Design the shaft of a servo motor for 1.2 N m peak and 6,000 rpm. Stations run backwards from the mounting face, in mm.

- Pinion: 7.02 shank from −12 to 2, pressed in after the seal; 226 N across at −22 and 69 N along.
- Shaft seal, 12 bore, from −6.7 to 0.3, oil ahead of it.
- Bearing 12 × 24 × 6 at 6 to 12, held both ways, with a circlip in front.
- Arc magnets, 8 mm inner radius, glued from 23 to 68.5 on a 0.1 film.
- Brake disc with a 10.06 square bore at 93.75 to 100.55, sliding on from behind.
- Brake magnet, 10.2 bore, from 104 to 127; no contact.
- Bearing 8 × 19 × 6 at 128 to 134, pressed on from behind.
- Resolver rotor, 6 bore with a flat 2.5 from the axis, from 142.5 to 154.5, then an M6 nut.

The pressed shank governs the front. Its 0.02 mm of interference puts about 400 MPa of hoop tension in the socket's wall, or 530 MPa with the pressure counted in, against a yield of some 750 MPa for tempered 42CrMo4 bar. Bending from the pinion adds little. At the circlip groove the moment is about 226 N × 28 mm, which gives 43 MPa, easy for tempered 42CrMo4. The shaft is turned from bar and its seats are ground.

The nose has a 7 mm socket for the shank. Behind its floor a 4 mm hole takes the air and oil that the shank drives in. The 12 mm seal track needs induction hardening. A 15 mm shoulder backs the front bearing.

The magnet seat is 15.8 mm, which leaves the glue film, and a 17.5 mm land stops the magnets at 23. The 10 mm square is milled on a 13 mm diameter, with a taper behind it to lead the disc on. A 9.5 mm neck clears the brake magnet by 0.35 mm. Behind the 8 mm journal the shaft drops to 7.9 mm, so the bearing slides up freely. A 2.5 mm hexagon socket in the tail holds against the nut.

The model, in OpenSCAD:

```openscad
// Shaft. Its origin lies in the mounting face, and z runs backwards. The pinion's shank stops on the socket's floor; the square drives the brake disc; the tail is threaded M6, and its flat clocks the resolver.

$fn = 96;
eps = 0.01;

LEAD_IN = 0.4;
NECK_D = 7;
SHANK_END_AT = 2;
CENTRE_D = 3.2;
FRONT_BEARING = [12, 24, 6];
REAR_BEARING = [8, 19, 6];
FRONT_BEARING_AT = 6;
REAR_BEARING_AT = 128;
KEEPER_AT = FRONT_BEARING_AT + FRONT_BEARING[2];
// DIN 471
CLIP_T = 1;
CLIP_GROOVE = 11.5;
CLIP_SLOT = 1.1;
WAVE_AT = REAR_BEARING_AT + REAR_BEARING[2];
SHEET = 0.35;
SHEETS = 130;
STACK_AT = 23;
STACK = SHEET * SHEETS;
MAGNET_BORE = 16;
GLUE_PLAY = 0.2;
// the magnets stop on the front land; both lands take the balancing putty
LAND_D = 17.5;
LAND_L = 4;
SQUARE = 10;
RESOLVER_PLAY = 0.02;
RESOLVER_AT = 142.5;
RESOLVER_BORE = 6;
RESOLVER_FLAT = 2.5;
NOSE_AT = -10;
NOSE_D = 7.8;
CONE_AT = -7;
SHAFT_D = FRONT_BEARING[0];
SHOULDER_D = 15;
SQUARE_D = 13;
BRAKE_NECK_D = 9.5;
RELIEVED_D = 7.9;
// k5
FRONT_JOURNAL = FRONT_BEARING[0] + 0.005;
REAR_JOURNAL = REAR_BEARING[0] + 0.005;
MAGNET_SEAT_D = MAGNET_BORE - GLUE_PLAY;
RESOLVER_SEAT_D = RESOLVER_BORE - RESOLVER_PLAY;
SQUARE_AT = 92;
SQUARE_END_AT = 98.8;
SQUARE_LEAD = 1.5;
FLAT_AT = RESOLVER_AT + 1;
SOCKET_PILOT = 6.8;
SOCKET_END_AT = 1.5;
SHAFT_END_AT = 158.5;
// takes the air and oil that the pinion's shank drives before it
AIR_ROOM_D = 4;
AIR_ROOM_AT = 8;
DRILL_ANGLE = 140;
AIR_ROOM_TIP_AT = AIR_ROOM_AT + AIR_ROOM_D / 2 / tan(DRILL_ANGLE / 2);
// a hexagon key holds the shaft while the resolver's nut is tightened
TAIL_KEY = 2.5;
TAIL_KEY_L = 3;
TAIL_PILOT_L = 4;
MAGNET_SEAT_END_AT = STACK_AT + STACK + LAND_L;

// Sections run through (diameter, z) corners.
SHAFT_FRONT = [
    [NOSE_D, NOSE_AT],
    [SHAFT_D, CONE_AT],
    [SHAFT_D, FRONT_BEARING_AT - CLIP_T],
    [FRONT_JOURNAL, FRONT_BEARING_AT - CLIP_T],
    [FRONT_JOURNAL, KEEPER_AT],
    [SHOULDER_D, KEEPER_AT],
    [SHOULDER_D, STACK_AT - LAND_L],
    [LAND_D, STACK_AT - LAND_L]
];
SHAFT_WAIST = [
    [LAND_D, STACK_AT],
    [MAGNET_SEAT_D, STACK_AT],
    [MAGNET_SEAT_D, MAGNET_SEAT_END_AT - LEAD_IN],
    [MAGNET_SEAT_D - 2 * LEAD_IN, MAGNET_SEAT_END_AT],
    [SQUARE_D, MAGNET_SEAT_END_AT],
    [SQUARE_D, SQUARE_END_AT],
    [BRAKE_NECK_D, SQUARE_END_AT + SQUARE_LEAD],
    [BRAKE_NECK_D, REAR_BEARING_AT - 0.2],
    [BRAKE_NECK_D - 0.4, REAR_BEARING_AT]
];
SHAFT_TAIL = [
    [REAR_JOURNAL, REAR_BEARING_AT],
    [REAR_JOURNAL, WAVE_AT],
    [RELIEVED_D, WAVE_AT + 1],
    [RELIEVED_D, RESOLVER_AT - LEAD_IN],
    [RELIEVED_D - 0.4, RESOLVER_AT],
    [RESOLVER_SEAT_D, RESOLVER_AT],
    [RESOLVER_SEAT_D, SHAFT_END_AT - 0.7],
    [RESOLVER_BORE - 1.4, SHAFT_END_AT]
];

air_room = [
    [0, AIR_ROOM_TIP_AT],
    [AIR_ROOM_D, AIR_ROOM_AT],
    [AIR_ROOM_D, SHANK_END_AT]
];
socket = [
    [SOCKET_PILOT, SHANK_END_AT],
    [SOCKET_PILOT, SOCKET_END_AT],
    [NECK_D, SOCKET_END_AT],
    [NECK_D, NOSE_AT + 0.2],
    [NECK_D + 0.4, NOSE_AT]
];
centre = [
    [CENTRE_D, SHAFT_END_AT],
    [TAIL_KEY, SHAFT_END_AT - (CENTRE_D - TAIL_KEY) / 2 / tan(30)],
    [TAIL_KEY, SHAFT_END_AT - TAIL_PILOT_L],
    [0, SHAFT_END_AT - TAIL_PILOT_L]
];

// A half section to revolve about z, through (diameter, z) corners.
module half_section(points) {
    polygon([for (p = points) [p[0] / 2, p[1]]]);
}

module clip_groove() {
    translate([0, 0, FRONT_BEARING_AT - CLIP_SLOT])
        linear_extrude(CLIP_SLOT)
            difference() {
                circle(d = SHOULDER_D);
                circle(d = CLIP_GROOVE);
            }
}

module around_square() {
    translate([0, 0, SQUARE_AT])
        linear_extrude(SQUARE_END_AT + SQUARE_LEAD - SQUARE_AT)
            difference() {
                circle(SQUARE_D);
                square(SQUARE, center = true);
            }
}

module resolver_flat() {
    translate([RESOLVER_FLAT, -RESOLVER_BORE / 2, FLAT_AT])
        cube([RESOLVER_BORE, RESOLVER_BORE, SHAFT_END_AT - FLAT_AT + eps]);
}

module tail_key() {
    translate([0, 0, SHAFT_END_AT - TAIL_KEY_L])
        cylinder(h = TAIL_KEY_L + eps, r = TAIL_KEY / 2 / cos(30), $fn = 6);
}

difference() {
    // half a facet's turn keeps the pilot's corners off the key's flats
    rotate(180 / $fn)
        rotate_extrude()
            half_section(concat(air_room, socket, SHAFT_FRONT, SHAFT_WAIST, SHAFT_TAIL, centre));
    clip_groove();
    around_square();
    resolver_flat();
    tail_key();
}
```
